- Grip for the screw of a bench clamp, turned by one hand that may be dusty or sticky with glue.
- Datum: the end face nearest the clamp, on the screw's axis; z towards the free end.
- Steel shank: 8.4 mm, with a straight knurl at 8.8 mm from z = 18 to its end at z = 46. The handle is pushed on and must stop there.
- Torque: 3 N·m both ways.
- The bench lies 36 mm below the axis; leave at least 18 mm for the fingers.
- Length: 100 mm at most, so that the clamp fits its drawer; the hand needs 60 mm of grip.
- 30,000 a year.

PP shrugs off glue and can be moulded in one piece. The grip is a 29 mm circle with three flats 10.5 mm from the axis, so a slippery hand has edges to turn against. It is 68 mm long in a handle of 88. It widens slightly for draft, and its crests still clear the bench by 20.8 mm.

Solid PP of this size would sink and cool slowly. The grip is therefore cored from its free end to 2.8 mm walls, with three 2 mm ribs tying them to a hub round the socket. The neck is bored to 11.5 mm for the same reason.

The socket is drilled parallel to 8.3 mm, so the knurl bites along its whole 28 mm, and its floor at z = 46 stops the shank. The shear in the plastic is 3,000 / (2π × 4.2² × 28), about 1 MPa.

CAD program (FreeCAD, mm):

```python
"""Handle."""

import FreeCAD as App
import Part
from FreeCAD import Vector
from math import radians, tan

CORNER_R, BLEND_R = 1.2, 0.8
STOCK = 0.5  # the moulded socket leaves this for the drill, on the diameter at its mouth and at its point
SOCKET_D, SOCKET_START, SOCKET_END = 8.3, 18, 46  # the handle is pressed onto a straight knurl, down to its socket's floor
NECK_D, NECK_LENGTH, CONE_END, GRIP_D, HANDLE_LENGTH = 20, 14.5, 20, 29, 88
FLAT_AT, HANDLE_DRAFT, CORE_DRAFT = 10.5, 0.6, 1
NECK_BORE = 11.5  # the neck is cored out round the shank
HANDLE_WALL, HANDLE_RIB, HUB_D = 2.8, 2, 12.5  # the grip is cored from its end, between three ribs
DRILL_POINT = SOCKET_D / 2 / tan(radians(118 / 2))


def polygon_face(points):
    """A flat face from its corners."""
    return Part.Face(Part.makePolygon(points + points[:1]))


def revolved(points):
    """A solid of revolution about Z, from the (x, z) points of its half section."""
    section = polygon_face([Vector(x, 0, z) for x, z in points])
    return section.revolve(Vector(0, 0, 0), Vector(0, 0, 1), 360)


def cut_thrice(body, tool):
    """Cut the tool from the body at each of the grip's three flats."""
    for angle in (0, 120, 240):
        body = body.cut(tool.rotated(Vector(0, 0, 0), Vector(0, 0, 1), angle))
    return body


def edges_at(shape, z):
    """The edges that lie level at height z."""
    return [e for e in shape.Edges if abs(e.CenterOfMass.z - z) < 0.001]


def outside_flat(z0, at0, z1, at1):
    """What lies outside a leaning flat on the -X side, at0 from the axis at z0 and at1 at z1."""
    points = [(-at0, z0), (-at1, z1), (-GRIP_D, z1), (-GRIP_D, z0)]
    return polygon_face([Vector(x, -GRIP_D, z) for x, z in points]).extrude(Vector(0, 2 * GRIP_D, 0))


def handle_cores():
    """A pocket under each crest of the grip; they narrow where they pass the hub round the socket."""
    grow = (HANDLE_LENGTH - CONE_END) * tan(radians(HANDLE_DRAFT)) - HANDLE_WALL
    lean = (HANDLE_LENGTH - CONE_END) * tan(radians(CORE_DRAFT))
    radius, flat_at = GRIP_D / 2 + grow, FLAT_AT + grow

    # the half section is on the -X side, so that the seam falls in a rib
    cores = revolved([(0, CONE_END), (lean - radius, CONE_END), (-radius, HANDLE_LENGTH), (0, HANDLE_LENGTH)])
    cores = cut_thrice(cores, outside_flat(CONE_END, flat_at - lean, HANDLE_LENGTH, flat_at))
    rib = polygon_face([
        Vector(0, -HANDLE_RIB / 2 - lean, CONE_END),
        Vector(0, HANDLE_RIB / 2 + lean, CONE_END),
        Vector(0, HANDLE_RIB / 2, HANDLE_LENGTH),
        Vector(0, -HANDLE_RIB / 2, HANDLE_LENGTH),
    ]).extrude(Vector(-GRIP_D / 2, 0, 0))
    cores = cut_thrice(cores, rib)
    cores = cores.makeFillet(CORNER_R, [e for e in cores.Edges if e.BoundBox.ZLength > 1])
    cores = cores.makeFillet(BLEND_R, edges_at(cores, CONE_END))

    hub_top, hub_bottom = SOCKET_END + DRILL_POINT + HANDLE_RIB, CONE_END - 1
    hub_r = HUB_D / 2 + (hub_top - hub_bottom) * tan(radians(CORE_DRAFT / 2))
    hub = revolved([(0, hub_bottom), (-hub_r, hub_bottom), (-HUB_D / 2, hub_top), (0, hub_top)])
    return cores.cut(hub)


def handle_moulding():
    slope = tan(radians(HANDLE_DRAFT))
    neck = revolved([(0, 0), (NECK_D / 2 - NECK_LENGTH * slope, 0), (NECK_D / 2, NECK_LENGTH),
                     (GRIP_D / 2, CONE_END), (0, CONE_END)])
    # the grip's half section is on the -X side, so that its seam falls in a flat and the crests stay whole
    grip = revolved([(0, CONE_END), (-GRIP_D / 2, CONE_END),
                     (-GRIP_D / 2 - (HANDLE_LENGTH - CONE_END) * slope, HANDLE_LENGTH), (0, HANDLE_LENGTH)])
    handle = cut_thrice(neck.fuse(grip), outside_flat(0, FLAT_AT - CONE_END * slope,
                                                      HANDLE_LENGTH, FLAT_AT + (HANDLE_LENGTH - CONE_END) * slope))
    flats = [f for f in handle.Faces if isinstance(f.Surface, Part.Plane) and abs(f.normalAt(0, 0).z) < 0.5]
    handle = handle.makeFillet(BLEND_R, [e for f in flats for e in f.Edges if e.CenterOfMass.z < HANDLE_LENGTH - 0.001])

    # the neck's bore, and a lead for the socket's drill
    lead, taper = SOCKET_D / 2 - STOCK / 2, tan(radians(CORE_DRAFT))
    bore = revolved([(0, 0), (NECK_BORE / 2, 0), (NECK_BORE / 2 - (SOCKET_START - 1) * taper, SOCKET_START - 1), (lead, SOCKET_START),
                     (lead - (SOCKET_END - SOCKET_START) * taper, SOCKET_END), (0, SOCKET_END + DRILL_POINT - STOCK)])
    handle = handle.cut(bore).cut(handle_cores())
    return handle.makeFillet(BLEND_R, edges_at(handle, 0) + edges_at(handle, HANDLE_LENGTH))


socket = revolved([(0, 0), (SOCKET_D / 2, 0), (SOCKET_D / 2, SOCKET_END), (0, SOCKET_END + DRILL_POINT)])

result = handle_moulding().cut(socket)
Part.show(result)
```
